A sponge disc floats in the air chamber of a small Stirling engine and is lifted by a magnet. The sponge is too weak to hold that magnet by itself, so design the piece between them.

Datum: the chamber floor, at the centre, with the disc landed.

- Magnet: 6 mm across, 1 mm thick, on the centre line. Its upper face must sit 3.3 mm above the floor, as this height sets the engine's timing. It is pulled upward only, by up to 0.16 N.
- Sponge: 5 mm thick, with an 8 mm central hole. Its underside may sit 1.2 mm above the floor at most. Nothing may stand out of its top. Keep the pressure on it under 2 kPa.

The floor reaches 90 °C, and this piece lands on it every turn. It may weigh 0.35 g. We need 20,000 a year.

The pull is always upward, so the magnet sits under a roof and pulls against it. Glue only has to keep the magnet from dropping out. The roof's underside is 3.3 mm above the floor, which sets the magnet's height directly.

The lift reaches the sponge through a 16 mm flange under it. Outside the stem that is about 150 mm², so 0.16 N presses with 1.1 kPa. The flange is 0.8 mm thick and is also the landing foot.

The 8 mm stem fills the sponge's hole and centres it. It ends 4.1 mm above the floor, 1.7 mm below the sponge's top. The pocket is 6.2 mm across, which leaves room for glue.

PA6 bears the 90 °C floor. The part is moulded with a straight pull: stem and pocket both widen downward by 0.6° a side, and walls are 0.8 to 0.9 mm. It weighs about 0.26 g.

CAD program (CadQuery, mm):

```python
"""Magnet cup."""

from math import radians, tan
import cadquery as cq

DRAFT = 0.6  # degrees, on the deep moulded walls
SLOPE = tan(radians(DRAFT))
EDGE_R = 0.4
BREAK = 0.2
GLUE_GAP = 0.2  # on the diameter
MAGNET_D = 6
MAGNET_HOLE = MAGNET_D + GLUE_GAP
FLANGE_D, STEM_D, CUP_WALL = 16, 8, 0.8
POCKET_H = 3.3  # the magnet's seat above the flange's underside, which sets the timing


def drafted(top_d, height):
    """A round that widens downward from top_d by the draft, standing on z = 0."""
    return (
        cq.Workplane("XZ")
        .polyline([(0, 0), (top_d / 2 + height * SLOPE, 0), (top_d / 2, height), (0, height)])
        .close()
        .revolve(360, (0, 0, 0), (0, 1, 0))
    )


stem = drafted(STEM_D, POCKET_H + CUP_WALL).faces(">Z").edges().fillet(EDGE_R)
flange = cq.Workplane("XY").circle(FLANGE_D / 2).extrude(CUP_WALL)

# the root of the stem, where it meets the top of the flange
root = cq.selectors.BoxSelector(
    (-STEM_D, -STEM_D, CUP_WALL - 0.1),
    (STEM_D * 0.6, STEM_D * 0.6, CUP_WALL + 0.1),
    boundingbox=True,
)

result = (
    stem.union(flange)
    .edges(root)
    .fillet(BREAK)
    .cut(drafted(MAGNET_HOLE, POCKET_H))
)
```
